- Holds the two bearings of an overhung rotor shaft behind a flat 4 mm plate.
- Datum: the plate's rear face, on the shaft axis; distances run back from it.
- Bearings 12 x 24 x 6 mm, already pressed on the shaft, occupy 0 to 6 and 18 to 24 mm. The block must slide over them.
- The plate has a 20 mm bore and so stops the front outer ring.
- Four M4 x 16 countersunk screws come through the plate on a 32 mm circle, reaching about 12 mm past it.
- A 20 mm coupling starts at 27 mm.
- A bracket passes 29 mm below the axis.
- Loads: about 220 N radial at the front bearing, 205 N at the rear, 25 N axial; 70 rpm.
- Indoors, inside a closed housing. 3,000 a year.

Both bearings must share one axis, so they share one seat: a 24.01 mm bore, 24.1 mm deep, cut in a single chucking. The outer rings slide in, and the 0.1 mm of spare depth keeps the plate from clamping them hard.

The bore narrows to 20 mm behind the seat. That leaves a 2 mm shoulder for the rear outer ring, clear of the turning inner ring. The shaft is thus held between shoulder and plate.

At 40 mm outside diameter, the M4 threads have 2 mm of metal both towards the seat and towards the outside, and the block stays well inside the 29 mm below the axis. The threads are 14 mm deep for 12 mm of screw, with drill room beyond. The 26 mm length ends 1 mm short of the coupling.

Turned 6061 bar suits a round part with light loads and needs no coating indoors. Chamfers of 0.5 mm lead the bearings in.

The part in CadQuery (millimetres):

```python
"""Bearing block."""

import cadquery as cq

BLOCK_D = 40
BLOCK_L = 26
BLOCK_BORE = 20
BLOCK_PCD = 32
BLOCK_TAP = 14
BEARING_D = 24
BEARING_W = 6
BEARING_PITCH = 18
SEAT_D = BEARING_D + 0.01
SEAT_L = BEARING_PITCH + BEARING_W + 0.1  # the outer rings lie between the block's shoulder and the drive plate
CHAMFER = 0.5
BLOCK_SCREWS = cq.Workplane("XY").polarArray(BLOCK_PCD / 2, 45, 360, 4)

seat = cq.Workplane("XY").circle(SEAT_D / 2).extrude(SEAT_L)

block = (
    cq.Workplane("XY")
    .circle(BLOCK_D / 2)
    .circle(BLOCK_BORE / 2)
    .extrude(BLOCK_L)
    .cut(seat)
    .faces("<Z")
    .edges()
    .chamfer(CHAMFER)
    .cut(BLOCK_SCREWS.circle(4 / 2).extrude(BLOCK_TAP))
    .cut(BLOCK_SCREWS.circle(3.3 / 2).extrude(BLOCK_TAP + 3))
)

result = block
```
